One undriven wheel of a floor-rail gantry must follow its rail without steering. The wheels on the opposite rail do the guiding, and the track may be laid so that this rail lies 5 mm off the wheel's middle, either way.

The rail is 16 mm square bar on a flat strip. The axle's centre is 40 mm above the rail's top and 56 mm above the strip. The wheel turns on two 6204 bearings (20 x 47 x 14) on a fixed axle, in a fork 120 mm wide inside. On an uneven floor it may carry 3,740 N.

Speed is 0.25 m/s, with grit on the rail. 120 a year.

A tread of 80 mm diameter follows from the axle height. The groove is 16 + 2 x 5 = 26 mm wide at the tread, so the rail can lie anywhere in it without touching a flange. The flanges are 95 mm across: 7.5 mm deep beside the rail, and still 8.5 mm above the strip. They flare by 2.5 mm a side to lead the rail in.

The wheel is 40 mm wide. That leaves 7 mm at the root of each flange, and room for a bearing pressed 14 mm deep into each side with a 12 mm shoulder between them. The shoulder's bore is 41 mm, so it touches only the outer rings.

Line contact at 3,740 N over 16 mm comes to about 460 MPa, so I use C45 rather than mild steel. It is all turned from bar, with bearing seats of 46.99 mm for a light press fit.

The model, in CadQuery:

```python
"""Wide idle wheel."""

import cadquery as cq

TREAD_D, WHEEL_D, WHEEL_W, GROOVE_FLARE = 80, 95, 40, 2.5
WIDE_GROOVE_W = 26
WHEEL_BEARING = (20, 28.6, 47, 14)  # 6204: bore, inner ring, outside, width
WHEEL_SEAT_D = 46.99
WHEEL_SHOULDER_D = 41


def turned(*profile):
    """The body of revolution about z of a profile of (radius, z)."""
    return cq.Workplane("XZ").polyline(profile).close().revolve(360, (0, 0, 0), (0, 1, 0))


def tread_profile(groove):
    """The grooved rim, from z = 0 to the wheel's width; it runs on 16 mm square bar."""
    r, w, flange = WHEEL_D / 2, WHEEL_W, (WHEEL_W - groove) / 2
    return [(r - 1.5, 0), (r, 1.5), (r, flange - GROOVE_FLARE), (TREAD_D / 2, flange),
            (TREAD_D / 2, w - flange), (r, w - flange + GROOVE_FLARE), (r, w - 1.5), (r - 1.5, w)]


groove = WIDE_GROOVE_W

# Two seats for 6204 bearings, 47 M7
seat, depth, shoulder = WHEEL_SEAT_D / 2, WHEEL_BEARING[3], WHEEL_SHOULDER_D / 2

result = turned(*tread_profile(groove), (seat + 0.5, WHEEL_W), (seat, WHEEL_W - 0.5), (seat, WHEEL_W - depth), (shoulder, WHEEL_W - depth),
                (shoulder, depth), (seat, depth), (seat, 0.5), (seat + 0.5, 0))
```
